Etch gas leaves a plasma chamber through a valve under the machine's deck and must be led round a right angle to the rear panel, in pipe with a bore of at least 46 mm. Both axes are level and at the same height; from the point where they cross, the weld neck of the valve's flange ends at 183 mm on one axis and that of the rear flange at 287 mm on the other, each neck 50 mm outside with a 2 mm wall. A second line, a 25 mm pipe from another process chamber, comes from the valve's side, parallel to the first axis, and must join 87 mm along the second one; the line is under vacuum, carries fluorine-bearing gas, and is needed 60 times a year.

One bent tube replaces a bought elbow and two straight pieces, and saves two welds that could leak. The tube is 50 x 2 mm 304L, the same section as the flange necks. The butt welds therefore match, and the bore is 46 mm. Atmosphere outside causes only 0.1 x 25 / 2 = 1.3 MPa in the wall.

The bend has a 100 mm centre-line radius, twice the tube's diameter. It leaves straight ends of 83 and 187 mm. These give the bending tool something to grip, and the flanges are welded to tube that is still round.

A 25 mm hole in the side facing the valve takes the second line, whose end is set in and welded. At 87 mm from the corner it lies just before the end of the bend, where the tube's axis is less than 1 mm off the straight leg. The pipe still meets the wall almost squarely. The hole is cut after bending, as it would distort in the tool.

The model, in FreeCAD:

```python
"""Pump elbow."""

import FreeCAD as App
import Part
from FreeCAD import Vector

KF_WEB = 3.9
KF_LENGTH = 20
PIPE_WALL = 2
PIPE_BEND = {25: 50, 40: 80, 50: 100}
PITCH = 380
X_SEND = -227
X_RECEIVE = X_SEND + PITCH
Y_MIDDLE = 670
Y_REAR = Y_MIDDLE + PITCH
DECK = 710
FRAME_BACK = 1430
PUMP_PORT_Y = 118
THROTTLE_L = 60
VALVE_ARM = 70
CHAMBER_PORT = (430, DECK - THROTTLE_L - KF_WEB - VALVE_ARM)
PORT_Y = FRAME_BACK + 45
HEADER_Y = 1235
ISO_BRANCH_Y = HEADER_Y + 20

X = Vector(1, 0, 0)
Y = Vector(0, 1, 0)
Z = Vector(0, 0, 1)


def rod(start, end, d, radius):
    """Solid round bar from (start, 0, 0) along X, round the bend and along Y to (0, end, 0)."""
    bend_start = Vector(-radius, 0, 0)
    bend_end = Vector(0, radius, 0)
    section = Part.Face(Part.Wire(Part.makeCircle(d / 2, bend_start, X)))
    bend = section.revolve(Vector(-radius, radius, 0), Z, 90)
    first = Part.makeCylinder(d / 2, -radius - start, Vector(start, 0, 0), X)
    last = Part.makeCylinder(d / 2, end - radius, bend_end, Y)
    return first.multiFuse([bend, last]).removeSplitter()


def pipe(start, end, d, wall, radius):
    return rod(start, end, d, radius).cut(rod(start, end, d - 2 * wall, radius))


VALVE_AT = (X_RECEIVE, Y_REAR + PUMP_PORT_Y, CHAMBER_PORT[1])
PUMP_ELBOW_WAY = [
    Vector(VALVE_AT[0] + VALVE_ARM + KF_WEB + KF_LENGTH - CHAMBER_PORT[0], 0, 0),
    Vector(0, 0, 0),
    Vector(0, PORT_Y - KF_LENGTH - VALVE_AT[1], 0),
]

part = pipe(PUMP_ELBOW_WAY[0].x, PUMP_ELBOW_WAY[2].y, 50, PIPE_WALL, PIPE_BEND[50])
bore = Part.makeCylinder(25 / 2, 35, Vector(-50, ISO_BRANCH_Y - VALVE_AT[1], 0), X)

result = part.cut(bore)
Part.show(result)
```
